Users of a small mill-drill want to read in millimetres how far the head has moved along its column. A pointer on the head travels 180 mm vertically in front of a sheet-steel flange on the column's side; the flange is flat from 4 to 16 mm out from that side, and the pointer comes in from the column, reaches 9 mm out and passes 1.3 mm in front of the flange. The scale sits on that flange, must survive oil and wiping, and is needed 3,000 times a year.

The pointer leaves 1.3 mm, so the scale is a strip 0.8 mm thick, with 0.5 mm of air in front of it. Aluminium does not rust where it is wiped bare, and a laser can cut the outline and engrave the ticks in the same set-up.

The strip is 10 mm wide, which fits the flat part of the flange with a millimetre to spare at each edge. Its ticks run from 100 mm below the middle to 100 mm above, so the 180 mm travel has 10 mm in hand at both ends.

They start at the edge nearest the column, where the pointer comes in. Single millimetres are 6 mm long, fives 7.5 mm and tens 9 mm, so the eye can count without figures. The pointer sets these lengths: its tip ends 4 mm in from that edge, and each tick shows at least 2 mm past it. Ticks of 2.5, 4 and 5 mm would be too short to be read there: the tip would hide the millimetres and fives that it points at, and only the tens would show past it, by 1 mm. The strip is 228 mm long, which puts the two 2.2 mm rivet holes 109 mm from the middle, beyond the pointer's travel.

The model, in CadQuery:

```python
"""Head rule, laid flat: on the machine x runs up the column, -y points toward it, and z = 0 lies on the flange."""

import cadquery as cq

RIVET_CLEAR = 2.2
RULE_T = 0.8
RULE_W = 10
Z_RULE_L = 228
Z_RULE_REACH = 100


def tick_length(k):
    """Long enough to show past the pointer's tip, which ends 4 mm in from the edge."""
    return 9 if k % 10 == 0 else 7.5 if k % 5 == 0 else 6


def ticks(size, numbers):
    """Cutters for the ticks of one length, running in from the edge nearest the column."""
    places = [(k, 0) for k in numbers if tick_length(k) == size]
    return (
        cq.Workplane("XY", origin=(0, -RULE_W / 2, RULE_T))
        .pushPoints(places)
        .rect(0.2, 2 * size)
        .extrude(-0.3)
    )


length = Z_RULE_L
reach = Z_RULE_REACH

strip = (
    cq.Workplane("XY")
    .box(length, RULE_W, RULE_T, centered=(True, True, False))
    .faces(">Z")
    .workplane(origin=(0, 0, RULE_T))
    .pushPoints([(side * (length / 2 - 5), 0) for side in (-1, 1)])
    .hole(RIVET_CLEAR)
)
for size in (9, 7.5, 6):
    strip = strip.cut(ticks(size, range(-reach, reach + 1)))

result = strip
```
